Under a floor-standing electrical cabinet, the 2 mm side plate would stand on its bare edge between two base angles that cross it; a foot is wanted there. With the cabinet front and floor as datum, the base angles leave 76 to 317.5 mm free, an upright rail on the plate's inner face begins 24 mm above the floor, and the tip of an end-plate screw comes through the plate at 205 mm from the front, 14 mm up. With the cabinet full of units one side brings down 2.4 kN, indoors, on concrete; the yearly need is 4,000, half for left sides and half for right.

An angle of 2 mm DC01, laser-cut and bent, gives the plate a flat foot. Its flange is level with the plate's lower edge and 30 mm wide, of which the bend's 4 mm outer radius leaves 26 mm flat; spread evenly over a length of 236 mm, 2.4 kN makes 2,400 / (26 × 236) = 0.39 MPa on the floor, even if the base angles carry nothing. The thin flange gives, so the pressure is higher near the plate; if the plate's 2 mm edge took it all, it would be 2,400 / (2 × 236) = 5.1 MPa, which concrete still bears.

The length leaves 2.5 to 3 mm to each base angle. The leg is 21 mm high, 3 mm short of the rail above it, and is welded to the plate.

A 7 mm hole lets the end-plate screw's tip through. There are two such holes, 8 mm either side of the middle, so the same angle turned round fits the opposite side.

The model, in CadQuery:

```python
"""Bottom support angle. Welded along the foot of a side plate, between the base angles; the section stands on it.

Drawn for the left side: x = 0 is the plate's outer face, y = 0 the angle's middle, 197 mm behind the cabinet's front, and z = 0 the floor.
"""

import cadquery as cq

HEIGHT = 2286
SHEET = 2
CLEAR_14 = 7  # clearance hole for 1/4-20; here it gives room to the tip of a #10 screw
FOOT_ANGLE, FOOT_ANGLE_LENGTH, FOOT_ANGLE_Y = (30, 21), 236, 197
WIREWAY_Z = (77, HEIGHT - 77)  # middles of the horizontal wireways
CLOSING_Y = (30, 205, 369)  # columns of the closing plates' screws
CLOSING_RISE = 63


def doubled(middle, *places):
    """Places along an angle or bracket, mirrored about its middle so that it serves either side."""
    return [way * (place - middle) for place in places for way in (-1, 1)]


(flange, leg), t = FOOT_ANGLE, SHEET

# inside bend radius is one thickness
angle = (
    cq.Workplane("XZ", origin=(0, FOOT_ANGLE_LENGTH / 2, 0))
    .polyline([(t, 0), (t + flange, 0), (t + flange, t), (2 * t, t), (2 * t, leg), (t, leg)])
    .close()
    .extrude(FOOT_ANGLE_LENGTH)
    .edges(cq.selectors.NearestToPointSelector((t, 0, 0)))
    .fillet(2 * t)
    .edges(cq.selectors.NearestToPointSelector((2 * t, 0, t)))
    .fillet(t)
)

holes = (
    cq.Workplane("YZ", origin=(t, 0, 0))
    .pushPoints([(y, WIREWAY_Z[0] - CLOSING_RISE) for y in doubled(FOOT_ANGLE_Y, CLOSING_Y[1])])
    .circle(CLEAR_14 / 2)
    .extrude(t)
)

result = angle.cut(holes)
```
